This link joins a welding robot's shoulder to its elbow, held from one side at both. Origin: shoulder axis, on the face of the shoulder reducer's output; z points to the motors, y to the elbow.

- Shoulder output: Ø110, face z = 0, nine M10 on Ø84. Fixed case Ø130 from z = 8; turret face z = 22.
- Elbow axis: y = 595. Output Ø92, face z = 12, six M10 on Ø68. Case Ø110 from z = 20; housing face z = 26.
- A Ø20 rubber buffer on the turret, z = 36 to 56, lies 124 mm behind the shoulder axis, its top 27 mm below it. It must catch the link leaning back just past level. From 105 to 160 mm off the shoulder axis there is room to z = 70.
- A Ø24 sleeved stop peg on the elbow housing, 103 mm from the elbow axis, z = -2 to 25, meets the link's edges past either end of the elbow's travel. The link must leave it 265° of swing.
- Each output lets out old grease through a Ø6 hole, 17 mm from its axis in +y. The link needs a plugged drain there.

A 13 mm cable bundle runs along the side away from the motors and needs protection from spatter. Peak moments: 1,029 N m in the swing plane, and 1,040 N m from the robot's turning, which acts sideways with the link level and as twist with the link upright. 1,000 yearly.

Sideways bending is harder on the link than bending in the swing plane, because the link is much thinner than it is wide. I make it an open channel in ductile iron: 54 mm deep, about 108 mm wide, with a 16 mm web and walls of about 16 mm. At a lightening pocket, with its thin floor left out, I is about 5.7 × 10⁵ mm⁴, so 1,040 N m × 31 mm/I gives 57 MPa. The swing plane sees under 20 MPa.

Twist decides, because an open channel is weak in it. At a pocket, again without its floor, J is about 140 mm × (16 mm)³/3 = 1.91 × 10⁵ mm⁴, so 1,040 N m × 16 mm/J gives 87 MPa of shear, which counts as 151 MPa of tension. EN-GJS-400-15 yields at 250 MPa, so the link holds with a factor of about 1.7.

The channel opens away from the motors. It takes the cables in a 38 mm deep trough under a screwed cover, and it lets the sand mould draw without cores. Three 44 mm pockets, 11 mm deep from the motor side, lighten the web. Holes right through its 16 mm would open the trough right behind the cables, and let spatter in from the motor side, so each pocket keeps a 5 mm floor.

Each hub has a machined seat for its output and 14 mm of iron under the screw heads. The hub faces stay 2 mm off turret and housing. A 34 mm boss, 126 mm from the shoulder, reaches z = 64 and covers the buffer's full width.

The model, in build123d:

```python
"""Lower arm. The axes point as in the brief, but the shoulder output's face, the brief's z = 0, lies at z = -98 here."""

from collections import namedtuple
from functools import cache
from math import asin, atan2, copysign, cos, degrees, pi, radians, sin, tan
from build123d import *

ARM_L = 595
DRAFT = tan(radians(1.2))
CENTRE = ((0, 0),)
PITCH = {3: 0.5, 4: 0.7, 5: 0.8, 6: 1, 8: 1.25, 10: 1.5, 16: 2}
CLEARANCE = {3: 3.4, 4: 4.5, 5: 5.5, 6: 6.6, 8: 9, 10: 11, 16: 18}
COUNTERBORE = {3: 6.5, 4: 8, 5: 10, 6: 11, 8: 15, 10: 18, 16: 34}
LEAD_IN, NOTCH = 0.5, (3, 5)
Cut = namedtuple("Cut", "name kind axis start end size at more", defaults=(CENTRE, 0))
Screws = namedtuple("Screws", "d length axis head joint at standard", defaults=("ISO4762",))
Fold = namedtuple("Fold", "t radius angle k left right")  # the bend lies on the flat's x axis


def point(axis, w, u=0, v=0):
    return Vector(*{"X": (w, u, v), "Y": (u, w, v), "Z": (u, v, w)}[axis])


def level(axis, w):
    return {"X": Plane.YZ.offset(w), "Y": Plane.XZ.offset(-w), "Z": Plane.XY.offset(w)}[axis]


def circle_of(pcd, count, first=0, about=(0, 0), without=()):
    turns = [radians(first + 360 * k / count) for k in range(count) if k not in without]
    return tuple((about[0] + pcd / 2 * cos(t), about[1] + pcd / 2 * sin(t)) for t in turns)


def grid(us, vs):
    return tuple((u, v) for u in us for v in vs)


def shifted(points, du, dv):
    return tuple((p[0] + du, p[1] + dv, *p[2:]) for p in points)


def rect(u0, v0, u1, v1, r=0):
    return ((u0, v0, r), (u1, v0, r), (u1, v1, r), (u0, v1, r))


def outline(corners, inset=0):
    """A sketch through (u, v, corner radius), drawn in all round by inset."""
    spots = [Vector(c[0], c[1]) for c in corners]
    hand = copysign(1, sum(a.cross(b).Z for a, b in zip(spots, spots[1:] + spots[:1])))
    bends = []
    for k, (p, corner) in enumerate(zip(spots, corners)):
        a, b = (p - spots[k - 1]).normalized(), (spots[(k + 1) % len(spots)] - p).normalized()
        turn = atan2(a.cross(b).Z, a.dot(b))
        p += Vector(-a.Y - b.Y, a.X + b.X) * (hand * inset / (1 + a.dot(b)))
        r = max(corner[2] - inset * copysign(1, turn * hand), 1) if len(corner) > 2 and corner[2] else 0
        run = r * tan(abs(turn) / 2)
        bends.append((p - a * run, p + (b - a).normalized() * (r / cos(turn / 2) - r), p + b * run) if r else (p,))
    edges = []
    for k, bend in enumerate(bends):
        following = (k + 1) % len(bends)
        if (bends[following][0] - bend[-1]).dot(spots[following] - spots[k]) <= 0:
            raise ValueError(f"the radii at {corners[k]} and {corners[following]} run into each other")
        edges += [Edge.make_three_point_arc(*bend)] if len(bend) > 1 else []
        edges.append(Edge.make_line(bend[-1], bends[following][0]))
    return Face(Wire(edges))


def prism(corners, axis, start, end, inset=0):
    return Solid.extrude(level(axis, start) * outline(corners, inset), point(axis, end - start))


def lofted(axis, *sections):
    """Straight from section to section, each (corners, level, inset)."""
    return Solid.make_loft([(level(axis, w) * outline(c, inset)).outer_wire() for c, w, inset in sections], ruled=True)


def softened(solid, axis, radius, *levels):
    """Rounds the edges that lie in these levels."""
    along = lambda p: p.dot(point(axis, 1))
    return solid.fillet(radius, [e for e in solid.edges() for w in levels if all(abs(along(e @ t) - w) < 1e-3 for t in (0, 0.5, 1))])


def drafted(corners, axis, start, end, edge=0, inset=0, slope=DRAFT):
    """A pad or pocket that narrows from start to end, with its far edge rounded."""
    solid = lofted(axis, (corners, start, inset), (corners, end, inset + abs(end - start) * slope))
    return softened(solid, axis, edge, end) if edge else solid


def revolved(profile, axis="Z", at=(0, 0)):
    """A body of revolution through (radius, level, corner radius)."""
    origin, along, across = point(axis, 0, *at), point(axis, 1), point(axis, 0, -1, 0)
    return Solid.revolve(Plane(origin, across, across.cross(along)) * outline(profile), 360, Axis(origin, along))


def rod(d, axis, start, end, at=(0, 0), end_d=None):
    plane = Plane(point(axis, start, *at), z_dir=point(axis, end - start))
    return Solid.make_cone(d / 2, end_d / 2, abs(end - start), plane) if end_d else Solid.make_cylinder(d / 2, abs(end - start), plane)


def boss(d, axis, start, end, at=(0, 0)):
    return rod(d + 2 * DRAFT * abs(end - start), axis, start, end, at, d)


def machine(cuts):
    """Cuts faces, pockets, spigots, bores, seats and holes in the part that is being built.
    more: the cored size of a bore or seat, the size cleared round a spigot, the pitch of a thread."""
    tools = []
    for cut in cuts:
        lead = cut.start + copysign(LEAD_IN, cut.end - cut.start)
        if cut.kind in ("face", "channel", "pocket", "slit"):
            tools += [prism(shifted(cut.size, *p), cut.axis, cut.start, cut.end) for p in cut.at]
        elif cut.kind == "spigot":
            r, out = cut.size / 2, cut.more / 2
            tools += [revolved(((r - LEAD_IN, cut.start), (r, lead), (r, cut.end), (out, cut.end), (out, cut.start)), cut.axis, p) for p in cut.at]
        elif cut.kind == "seat":
            r = cut.size / 2
            tools += [revolved(((0, cut.start), (r + LEAD_IN, cut.start), (r, lead), (r, cut.end), (0, cut.end)), cut.axis, p) for p in cut.at]
        elif cut.kind == "slot":  # from the first place to the second
            a, b = (Vector(*p) for p in cut.at)
            half = (b - a).normalized().rotate(Axis.Z, 90) * cut.size / 2
            flanks = prism([(p.X, p.Y) for p in (a - half, b - half, b + half, a + half)], cut.axis, cut.start, cut.end)
            tools.append(flanks + [rod(cut.size, cut.axis, cut.start, cut.end, p) for p in cut.at])
        elif cut.kind == "grooves":
            toothed = Solid.extrude(level(cut.axis, cut.start) * pulley_outline(len(cut.at)), point(cut.axis, cut.end - cut.start))
            tools.append(rod(2 * tip_radius(len(cut.at)) + 2, cut.axis, cut.start, cut.end) - toothed)
        else:
            tools += [rod(cut.size, cut.axis, cut.start, cut.end, p) for p in cut.at]
    if tools:
        add(tools, mode=Mode.SUBTRACT)


def inward(screws):
    return copysign(1, screws.joint - screws.head)


def clearance(name, screws, sunk_from=None, to=None):
    """The holes that these screws pass, counterbored from a level."""
    end = screws.joint if to is None else to
    holes = [Cut(name + " holes", "drill", screws.axis, screws.head, end, CLEARANCE[screws.d], screws.at)]
    return holes if sunk_from is None else [Cut(name + " counterbores", "bore", screws.axis, sunk_from, screws.head, COUNTERBORE[screws.d], screws.at), *holes]


def tapped(name, screws, to=None):
    end = screws.head + inward(screws) * (screws.length + 1.5 * PITCH[screws.d]) if to is None else to
    return Cut(name + " threads", "tap", screws.axis, screws.joint, end, screws.d, screws.at, PITCH[screws.d])


def zero_notch(axis, start, way, place):
    """Two of these, one on each link, stand in line where an axis is mastered."""
    return Cut("zero notch", "plunge", axis, start, start + way * NOTCH[1], NOTCH[0], (place,))


def moved(screws, du, dv, axis=None):
    return screws._replace(at=shifted(screws.at, du, dv), axis=axis or screws.axis)


CLIP_BAND = 1.5


def clip_eye(d):
    """Where a P-clip holds its cable, from the foot of its screw; the cable runs along y."""
    return Vector(d / 2 + 8, 0, d / 2 + CLIP_BAND)


BELT_PITCH = 3
BELT_CORD = 0.38
GROOVE_D, GROOVE_ENTRY = 2, 0.3  # HTD 3M: a round groove 1.3 deep for a tooth of 1.2, with rounded entries


def pitch_radius(teeth):
    return teeth * BELT_PITCH / (2 * pi)


def tip_radius(teeth):
    return round(pitch_radius(teeth) - BELT_CORD, 2)


def pulley_teeth(teeth):
    """For each tooth, the centres of the groove before it, of its two rounded edges and of the groove after it."""
    r = tip_radius(teeth) - GROOVE_ENTRY
    edge, step = 2 * degrees(asin((GROOVE_D / 2 + GROOVE_ENTRY) / (2 * r))), 360 / teeth
    return [[Vector(*p) for p in row] for row in zip(*(circle_of(2 * r, teeth, first) for first in (0, edge, step - edge, step)))]


def pulley_outline(teeth):
    beside = lambda centre, direction, r=GROOVE_ENTRY: centre + direction.normalized() * r
    rows, edges = pulley_teeth(teeth), []
    for (before, a, b, groove), (_, following, *_) in zip(rows, rows[1:] + rows[:1]):
        arcs = [(beside(c, hollow - c), beside(c, (hollow - c).normalized() + c.normalized()), beside(c, c)) for c, hollow in ((a, before), (b, groove))]
        arcs.append((beside(a, a), (a + b).normalized() * tip_radius(teeth), beside(b, b)))
        arcs.append((beside(b, groove - b), beside(groove, -groove, GROOVE_D / 2), beside(following, groove - following)))
        edges += [Edge.make_three_point_arc(*arc) for arc in arcs]
    return Face(Wire.combine(edges)[0])


Cycloidal = namedtuple("Cycloidal", "flange_d body_d carrier_d input_d top flange_top flange_low low face")
REDUCER_2 = Cycloidal(159, 130, 110, 29, -37, -50, -68, -90, -98)  # 412 N m
REDUCER_3 = Cycloidal(133, 110, 92, 25, -23, -45, -63, -78, -86)  # 245 N m
LID_T = 2
BRANCH_D = 13
EARTH_WASHER, TERMINAL_T = (5.3, 10, 0.6), 0.8
ARM_INNER, ARM_PARTING, ARM_FLOOR, ARM_OUTER, ARM_WALL = -82, -90, -98, -136, 16
ARM_REAR = ((69, -68, 66), (72, 120, 150), (96, 220, 200), (95, 455, 700), (62, 655, 56))
ARM_FRONT = ((-66, 655, 50), (-14, 425, 700), (-10, 215, 420), (-69, 25, 80), (-69, -68, 66))
ARM_CHAMFER = 10
HUB_2_R, HUB_2_FACE, HUB_3_R, HUB_3_FACE = 83, -78, 76, -74
ARM_POCKETS, ARM_POCKET_D, ARM_POCKET_FLOOR = ((45, 255), (46, 372), (38, 478)), 44, 5  # the floor keeps spatter out of the cable trough
ARM_STOP_AT, ARM_STOP_END, ARM_PAD_AT, ARM_EYE_AT, ARM_EYE_D = (6, 126), -34, (78, 500), (68, 192), 16
CARRIER_2_SCREWS = Screws(10, 30, "Z", -112, REDUCER_2.face, circle_of(84, 9, 30))
CARRIER_3_SCREWS = Screws(10, 30, "Z", -100, REDUCER_3.face, circle_of(68, 6))
ARM_COVER_SCREWS = Screws(5, 10, "Z", ARM_OUTER - LID_T, ARM_OUTER, ((-30, 135), (72, 135), (-7, 300), (91, 300), (-17, 445), (90, 445)), "ISO7380")
ARM_CLIPS, ARM_CLIP_Z = shifted(((45, 195), (45, 315), (42, 428)), -clip_eye(BRANCH_D).X, 0), -106
ARM_EARTH_SCREW = Screws(5, 10, "Z", ARM_CLIP_Z - TERMINAL_T - EARTH_WASHER[2], ARM_CLIP_Z, ((69, 322),))
HUB_FOLD = Fold(5, 5, 90, 0.38, -13, 13)
HUB_BRACKET_AT = grid((6,), (0, -11))
ARM_DRAIN_AT = (0, 17)  # in each hub
BRACKET_2_SCREWS = Screws(4, 12, "Z", CARRIER_2_SCREWS.head - HUB_FOLD.t, CARRIER_2_SCREWS.head, HUB_BRACKET_AT)
BRACKET_3_SCREWS = Screws(4, 12, "Z", CARRIER_3_SCREWS.head - HUB_FOLD.t, CARRIER_3_SCREWS.head, HUB_BRACKET_AT)
TOP = ((0, ARM_L),)
ARM_CUTS = [
    Cut("rim", "face", "Z", ARM_OUTER - 3, ARM_OUTER, rect(-72, -72, 104, 660)),
    Cut("shoulder screw face", "bore", "Z", ARM_OUTER, CARRIER_2_SCREWS.head, 108),
    Cut("elbow screw face", "bore", "Z", ARM_OUTER, CARRIER_3_SCREWS.head, 88, TOP),
    *clearance("shoulder screw", CARRIER_2_SCREWS, to=REDUCER_2.face + 2),
    *clearance("elbow screw", moved(CARRIER_3_SCREWS, 0, ARM_L), to=REDUCER_3.face + 2),
    tapped("shoulder bracket", BRACKET_2_SCREWS),
    tapped("elbow bracket", moved(BRACKET_3_SCREWS, 0, ARM_L)),
    *(Cut("drain thread", "tap", "Z", s.head, s.joint + 2, 6, shifted((ARM_DRAIN_AT,), 0, y), PITCH[6]) for s, y in ((CARRIER_2_SCREWS, 0), (CARRIER_3_SCREWS, ARM_L))),
    tapped("cover screw", ARM_COVER_SCREWS),
    Cut("clip pads", "pocket", "Z", ARM_CLIP_Z - 3, ARM_CLIP_Z, rect(-12, -12, 22, 12, 6.5), ARM_CLIPS),
    Cut("earth pad", "bore", "Z", ARM_CLIP_Z - 3, ARM_CLIP_Z, 19, ARM_EARTH_SCREW.at),
    Cut("clip and earth threads", "tap", "Z", ARM_CLIP_Z, ARM_CLIP_Z + 10, 5, ARM_CLIPS + ARM_EARTH_SCREW.at, PITCH[5]),
    Cut("shoulder hub face", "bore", "Z", HUB_2_FACE + 3, HUB_2_FACE, 2 * HUB_2_R + 26, more=120),
    Cut("reducer 2 room", "bore", "Z", HUB_2_FACE, REDUCER_2.low - 2, REDUCER_2.body_d + 2),
    Cut("carrier 2 seat", "seat", "Z", REDUCER_2.low - 2, REDUCER_2.face, REDUCER_2.carrier_d),
    Cut("elbow hub face", "bore", "Z", HUB_3_FACE + 3, HUB_3_FACE, 2 * HUB_3_R + 2, TOP, 100),
    Cut("reducer 3 room", "bore", "Z", HUB_3_FACE, REDUCER_3.low - 2, REDUCER_3.body_d + 2, TOP),
    Cut("carrier 3 seat", "seat", "Z", REDUCER_3.low - 2, REDUCER_3.face, REDUCER_3.carrier_d, TOP),
    Cut("stop boss recess", "bore", "Z", -33, -37, 22, (ARM_STOP_AT,)),
    Cut("transport lock thread", "tap", "Z", -37, -55, 10, (ARM_STOP_AT,), PITCH[10]),
    Cut("lightening pockets", "bore", "Z", ARM_INNER + 1, ARM_FLOOR + ARM_POCKET_FLOOR, ARM_POCKET_D, ARM_POCKETS),
    Cut("sling hole", "drill", "Z", ARM_INNER + 1, ARM_OUTER, ARM_EYE_D, (ARM_EYE_AT,)),
    zero_notch("Z", HUB_2_FACE, -1, (-HUB_2_R, 0)),
    zero_notch("Z", HUB_3_FACE, -1, (0, ARM_L - HUB_3_R)),
    Cut("pointer threads", "tap", "Z", -80, -88, 4, ((-76.5, -48.5), (-85.5, -30.5)), PITCH[4]),
    Cut("datum flat", "pocket", "Z", HUB_2_FACE + 3, -106, rect(-36, -112, 36, 1.5 - HUB_2_R, 11)),
]


@cache
def arm_skin():
    side = ARM_REAR + ARM_FRONT
    face = ARM_REAR + shifted(ARM_FRONT[:1], 4, 0) + shifted(ARM_FRONT[1:3], ARM_CHAMFER, 0) + ARM_FRONT[3:]
    rim = ARM_OUTER - 2.5
    with BuildPart() as channel:
        add(drafted(side, "Z", rim - 1, ARM_FLOOR, 5, ARM_WALL, 1.5 * DRAFT))
        add([boss(150, "Z", ARM_PARTING, CARRIER_2_SCREWS.head - 2.5), boss(128, "Z", ARM_PARTING, CARRIER_3_SCREWS.head - 2.5, *TOP)], mode=Mode.SUBTRACT)
        add([drafted(shifted(rect(-8, -8, 19, 8, 5), *p), "Z", ARM_FLOOR + 1, ARM_CLIP_Z - 2) for p in ARM_CLIPS], mode=Mode.SUBTRACT)
        add(boss(13, "Z", ARM_FLOOR + 1, ARM_CLIP_Z - 2, *ARM_EARTH_SCREW.at), mode=Mode.SUBTRACT)
        add(boss(ARM_EYE_D + 10, "Z", ARM_FLOOR + 1, rim - 2, ARM_EYE_AT), mode=Mode.SUBTRACT)  # leads a shackle's pin past the harness
    with BuildPart() as skin:
        add(lofted("Z", (side, rim, 1), (side, ARM_PARTING, 0), (face, ARM_INNER, 2)))
        add(revolved(((0, -89), (62, -89, 3), (63, HUB_2_FACE + 2.5), (HUB_2_R - 0.3, HUB_2_FACE + 2.5), (HUB_2_R, ARM_PARTING), (HUB_2_R - 0.3, -104, 5), (60, -116), (0, -116))))
        add(revolved(((0, -78), (52, -78, 2), (53, HUB_3_FACE + 2.5), (HUB_3_R - 0.4, HUB_3_FACE + 2.5), (HUB_3_R, ARM_PARTING), (44, -108), (0, -108)), "Z", *TOP))
        add(revolved(((0, -89), (62, -89, 3), (63, HUB_2_FACE + 2.5), (0, HUB_2_FACE + 2.5))), mode=Mode.SUBTRACT)
        add(channel.part, mode=Mode.SUBTRACT)
        for p in ARM_COVER_SCREWS.at:
            add(revolved(((0, rim), (7, rim), (8, ARM_PARTING), (7.5, ARM_INNER + 1, 2), (0, ARM_INNER + 1)), "Z", p) if p[1] != 300 else boss(11, "Z", ARM_PARTING, rim, p))
        add(revolved(((0, -84), (24, -84), (18, -78, 8), (17, ARM_STOP_END, 2), (0, ARM_STOP_END)), "Z", ARM_STOP_AT))  # beyond the range of axis 2 it meets the buffer, or the turret's front
        add(revolved(((0, ARM_PARTING), (12.5, ARM_PARTING), (12, HUB_3_FACE, 1.5), (0, HUB_3_FACE)), "Z", ARM_PAD_AT))
        lug = ((-60, -50, 2), (-79, -60, 3), (-96, -25, 3), (-77, -16, 2))  # zero mark lug
        add(lofted("Z", (lug, -102, 0.4), (lug, ARM_PARTING, 0), (lug, -80, 0.4)))
    return skin.part


skin = arm_skin()
room = None
cuts = ARM_CUTS

with BuildPart() as piece:
    add(skin)
    if room:
        add(room, mode=Mode.SUBTRACT)
    machine(cuts)

result = piece.part
```
